Under a pilot's floor lies a unit that needs service while his control stick stays in place. The opening above it needs a cover in two like halves. This is one half; 24 are needed a year.

From the stick's upright axis at floor level:

- Opening in the 10 mm floor: 88 mm fore and aft, 140 mm to each side.
- M6 threads in the floor for each half: 75 mm fore and aft, 153 mm to the side.
- Stick: a 40 mm square socket. At this level its axis moves 28 mm forward, 23 mm aft and, with the stick full forward, 32 mm sideways. A thin lead runs beside it, reaching 28 mm from its axis.
- A person may step on the cover with 1 kN.
- It lies on top of the floor, where feet pass, so it should be low.

The cover is split along the line through the stick, so each half slides away sideways. Both halves are the same flat piece, laser cut from 5 mm 5052-H32, one of them turned over.

Each half is 200 × 165 mm and rests on the floor by 12 mm at front and back and 25 mm at the side, where its two screws are.

The notch for the stick reaches 60 mm fore and aft. The tilted socket needs 28 + 20.4 = 48 mm. Sideways the lead decides: tilted with the stick, it needs 32 + 28.6 = 61 mm, so the notch is 64 mm deep and clears it by 3 mm. A notch of 58 mm would clear the socket, but with the stick full forward and over to the lead's side its edge would chafe the lead, 3 mm into its way.

The notch leaves a strip 76 mm wide between it and the opening's edge. As a beam over 176 mm it carries 1 kN at 44,000 / 317 = 139 MPa, below the sheet's yield strength of about 190 MPa. The far edge also rests on the floor, which helps.

The part in FreeCAD (millimetres):

```python
"""Stick hatch."""

import FreeCAD as App
import Part
from FreeCAD import Vector

Z = Vector(0, 0, 1)
SIDES = (1, -1)
CLEARANCE = {3: 3.4, 4: 4.5, 5: 5.5, 6: 6.6, 8: 9, 10: 11, 12: 13.5, 16: 17.5, 20: 22, 24: 26}

HATCH_T = 5
SPLIT_HATCH_WIDTH = 165
STICK_WAY = (60, 64)  # from the stick's axis; the lead beside the stick reaches 61 to the side
STICK_HATCH_SCREWS = [Vector(s * 75, 153, 0) for s in SIDES]


def split_hatch(front, back, notch, screws):
    """One half, with its seam on y = 0."""
    outline = [(-front, 0), (-notch[0], 0), (-notch[0], notch[1]), notch, (notch[0], 0), (back, 0), (back, SPLIT_HATCH_WIDTH), (-front, SPLIT_HATCH_WIDTH)]
    points = [Vector(x, y, 0) for x, y in outline]
    plate = Part.Face(Part.makePolygon(points + points[:1])).extrude(Z * HATCH_T)
    return plate.cut([Part.makeCylinder(CLEARANCE[6] / 2, HATCH_T, p, Z) for p in screws])


hatch = split_hatch(100, 100, STICK_WAY, STICK_HATCH_SCREWS)

result = hatch
Part.show(result)
```
